- Printed plate with an energy meter's data, read through the clear door that it is stuck to from behind.
- The door's hollow is 133.8 x 51.4 mm at the face that takes the plate. Datum: the middle of that face, x right and y up as read.
- Three push buttons pass through an oval hole in the door, 32.6 mm high and 13.6 mm wide, centred at (55, 5), with 0.8 mm of room all round. The plate mustn't rub on them or show an edge far from the hole.
- A programming button stands 3.2 mm behind the door's inner face. A 100 N thumb press bends the door in by an estimated 2.5 mm, and the plate mustn't touch the button then.
- The head of the battery lid's screw, at (-22, -2.5), ends 1 mm behind the door's inner face. The plate may touch it when the door is pressed, but not otherwise.
- The door is opened by hand, indoors; the plate carries no other load.
- Quantity: 50,000 a year.

Thickness is the one size with a safety side. The door may come in by 2.5 mm of the 3.2 mm free, so the plate can take at most 0.7 mm. At 0.5 mm it leaves 2.7 mm free, and 0.2 mm when the door is pressed. The lid's screw is nearer, 0.5 mm behind the plate: it stops a press there, which may mark the film's back.

- **Material and process:** polycarbonate film takes print and lies flat. A steel-rule die cuts outline and hole together.
- **Outline:** 133 x 51 mm with 1 mm corners. That leaves 0.4 mm at each end of the hollow and 0.2 mm above and below, enough to lay it in by hand without a jig.
- **Oval:** 33 x 14 mm, set back 0.2 mm from the door's hole all round. Lay the plate in with this step even round the hole: the door's edge then meets a stray finger or button first, and the step hardly shows. Pushed hard to one end of the hollow, the film would stand 0.2 mm past the door's edge, though still clear of the buttons.
- **Webs:** at least 4 mm of film remains between the oval and the nearest edges, so the plate doesn't tear there while it is handled.

The model, in build123d:

```python
"""Lower nameplate, seen from the front: x from its middle, y from the meter's foot, 89.5 mm below its middle, z toward the door."""

from build123d import *

ADD, CUT = Mode.ADD, Mode.SUBTRACT
PLATE_T = 0.5
DOOR_PLATE = (-66.5, 66.5, 64, 115)
OVAL_AT = (55, 94.5)
OVAL_L = 31
KEY_W = 12


def span(x0, x1, y0, y1, r=0, grow=0, mode=ADD):
    """A rectangle by its edges."""
    size = (abs(x1 - x0) + 2 * grow, abs(y1 - y0) + 2 * grow)
    with Locations(((x0 + x1) / 2, (y0 + y1) / 2)):
        return RectangleRounded(*size, r, mode=mode) if r else Rectangle(*size, mode=mode)


with BuildPart() as plate:
    with BuildSketch():
        span(*DOOR_PLATE, r=1)
        with Locations(OVAL_AT):
            SlotOverall(OVAL_L + 2, KEY_W + 2, rotation=90, mode=CUT)
    extrude(amount=PLATE_T)

result = plate.part
```
